Between a 20-tooth motor pulley and a strain wave reducer, a welding robot's forearm drive needs a further step of 1.6:1 through an HTD 5M belt, 9 mm wide. The driven wheel sits on the reducer's hollow 30 mm input shaft, which has a key 4 mm wide and 10 mm long standing 1.5 mm proud; the motor pulley has a flange on one side only, so this wheel must keep the belt from running off the other way. It turns at up to 2,750 rpm both ways, carries 3 N m at peak, and must not creep along the shaft.

A ratio of 1.6 from 20 teeth asks for 32, which makes the wheel 49.8 mm across its teeth. The belt pulls with 3 / 0.0255 = 120 N, so aluminium 6061-T6 is strong enough and keeps the fast side light. The blank is turned, the grooves are milled, and the wheel is anodised.

It is 12 mm wide. A 1.2 mm flange on one side leaves 10.8 mm of teeth for the 9 mm belt. With the motor pulley's flange on the opposite side, the belt is held both ways, and it can still be slipped on.

The keyway is broached 1.8 mm deep and carries the torque. An M4 set screw over it bears on the key and stops the wheel from creeping. Its hole comes out in the bottom of a tooth groove, and a 6 mm screw ends just below that, clear of the belt.

The part in CadQuery (millimetres):

```python
"""J4 pulley."""

import math
import cadquery as cq


KEYS = {8: (3, 1.2, 1.4), 11: (4, 1.5, 1.8), 19: (6, 2.5, 2.8), 22: (8, 3, 3.3), 30: (4, 1.5, 1.8)}
BELT_PITCH = 5
LARGE_TEETH = 32
PULLEY_WIDTH = 12

SET_SCREW_Z = 6.5


def pulley_radius(teeth):
    """Over the teeth of an HTD 5M pulley."""
    return round(teeth * BELT_PITCH / math.pi / 2 - 0.57, 2)


GROOVE_DEPTH, GROOVE_R, GROOVE_FLARE, TIP_R, PULLEY_FLANGE = 2.2, 1.55, 6, 0.48, 1.2  # HTD 5M, ISO 13050


def pulley_outline(teeth):
    """Sharp-cornered grooves with flared flanks, the first on +x."""
    r, flare = pulley_radius(teeth), math.radians(GROOVE_FLARE)
    floor = GROOVE_R * math.tan(math.pi / 4 - flare / 2) + 0.05
    mouth = floor + GROOVE_DEPTH * math.tan(flare)
    side = [(r - GROOVE_DEPTH, floor), (math.sqrt(r * r - mouth * mouth), mouth)]
    groove = [(x, -y) for x, y in side[::-1]] + side
    points = []
    for k in range(teeth):
        a = 2 * math.pi * k / teeth
        points += [(x * math.cos(a) - y * math.sin(a), x * math.sin(a) + y * math.cos(a)) for x, y in groove]
    return points


def from_axis(edge):
    centre = edge.Center()
    return math.hypot(centre.x, centre.y)


teeth = LARGE_TEETH
bore = 30
r = pulley_radius(teeth)

# Round-bottomed grooves with rounded tips
toothed = (
    cq.Workplane("XY", origin=(0, 0, PULLEY_FLANGE))
    .polyline(pulley_outline(teeth))
    .close()
    .extrude(PULLEY_WIDTH - PULLEY_FLANGE)
)
toothed = toothed.edges("|Z").filter(lambda e: from_axis(e) < r - GROOVE_DEPTH / 2).fillet(GROOVE_R)
toothed = toothed.edges("|Z").filter(lambda e: from_axis(e) > r - 0.1).fillet(TIP_R)

# The bore, chamfered at both ends
shaft = (
    cq.Workplane("XZ")
    .polyline([
        (0, 0),
        (bore / 2 + 0.3, 0),
        (bore / 2, 0.3),
        (bore / 2, PULLEY_WIDTH - 0.3),
        (bore / 2 + 0.3, PULLEY_WIDTH),
        (0, PULLEY_WIDTH),
    ])
    .close()
    .revolve(360, (0, 0), (0, 1))
)

# In a hub along z, on +x
key_width, _, key_depth = KEYS[bore]
keyway = cq.Workplane("XY").box(bore / 2 + key_depth, key_width, PULLEY_WIDTH, centered=(False, True, False))

set_screw = cq.Workplane("ZY").center(SET_SCREW_Z, 0).circle(4 / 2).extrude(-r)

result = (
    cq.Workplane("XY")
    .circle(r + 3)
    .extrude(PULLEY_FLANGE)
    .union(toothed)
    .cut(shaft)
    .cut(keyway)
    .cut(set_screw)
)
```
